Twenty-eight of these bars carry the induced current along the rotor of a spindle motor, 34.3 mm from an axis that turns at up to 26,000 rpm, and 8,400 are needed a year. Each passes through a 4.6 mm hole in a core of stacked steel sheets 125 mm long, which is open to the outside by a slit 1.5 mm wide, and ends in a 4.6 mm hole through an 8 mm thick copper ring on either side, which takes up its current. It must not shift in the core at speed, as that would spoil the balance.

The bar needs high conductivity and a simple shape, so it is sawn from 4.5 mm round ETP copper. Round stock fits a drilled ring and a stamped hole without further machining.

With 0.1 mm of play it slides through the stacked sheets, but it cannot stay loose. Each millimetre of bar weighs 0.14 g and pulls outward with 0.00014 × 2,723² × 0.0343 = 36 N, or 4.5 kN over the core. Once in place, the bar is therefore spread by a chisel run along the slit. This leaves a groove 1 mm wide and 0.75 mm deep and swells the bar to the full 4.6 mm. The core's lips beside the slit then carry it at 36 / (4.6 − 1.5) = 12 MPa.

The last 8 mm at each end stay at 4.5 mm, which leaves a 0.05 mm gap all round for the braze to flow into. At 141 mm the bar ends flush with the outer faces of both rings.

CAD program (CadQuery, mm):

```python
"""Rotor bar."""

import cadquery as cq

CORE_L = 125
BAR_D = 4.5
BAR_HOLE = 4.6
END_RING_L = 8
swaged = True

bar = cq.Workplane("XY").circle(BAR_D / 2).extrude(CORE_L + 2 * END_RING_L)
if swaged:
    core = cq.Workplane("XY", origin=(0, 0, END_RING_L)).circle(BAR_HOLE / 2).extrude(CORE_L)
    notch = (
        cq.Workplane("XY", origin=(BAR_HOLE / 2, 0, END_RING_L))
        .rect(1.5, 1)
        .extrude(CORE_L)
    )
    bar = bar.union(core).cut(notch)

result = bar
```
